The walking deck of a field machine is laid in 4 mm aluminium panels on long steel stringers, and this part carries the panels' edges between stringers, where two panels meet and at the deck's ends. The stringers are 50 mm wide and 100 mm high, at 580 mm centres, with their tops level. Panels meet every 1,600 mm with a 4 mm gap, and both edges must rest on the part at the height of the stringers' tops. A person may put 2 kN on the joint at midspan. It lives outdoors in mud and rain, and 288 are needed a year.

The gap between stringers is 580 − 50 = 530 mm, so that is the length. I want a flat top wide enough for two panel edges and some height for bending, which a square hollow section gives with no work beyond a saw cut. At 40 × 40 × 2 each panel edge gets 14 mm of flat landing beside the 4 mm gap. With 2 kN in the middle the moment is 2,000 × 530/4 = 265 N m, and the section sees about 75 MPa, so plain S235 is ample. Both ends are square and weld to the stringers' sides. The paint goes on after welding. At 288 a year, one saw stop sets them all.

The part in OpenSCAD (millimetres):

```openscad
// Joint bar.

$fn = 96;

stringer = [50, 100, 2.5];
stringer_pitch = 580;
joint_bar = [40, 40, 2];  // between the stringers, under every panel's edge
eps = 0.01;

module rounded_rectangle(width, height, radius) {
    offset(r = radius)
        square([width - 2 * radius, height - 2 * radius], center = true);
}

module box_section(size, length) {
    width = size[0];
    height = size[1];
    wall = size[2];

    difference() {
        linear_extrude(length, center = true)
            rounded_rectangle(width, height, 2 * wall);
        linear_extrude(length + 2 * eps, center = true)
            rounded_rectangle(width - 2 * wall, height - 2 * wall, wall);
    }
}

box_section(joint_bar, stringer_pitch - stringer[0]);
```
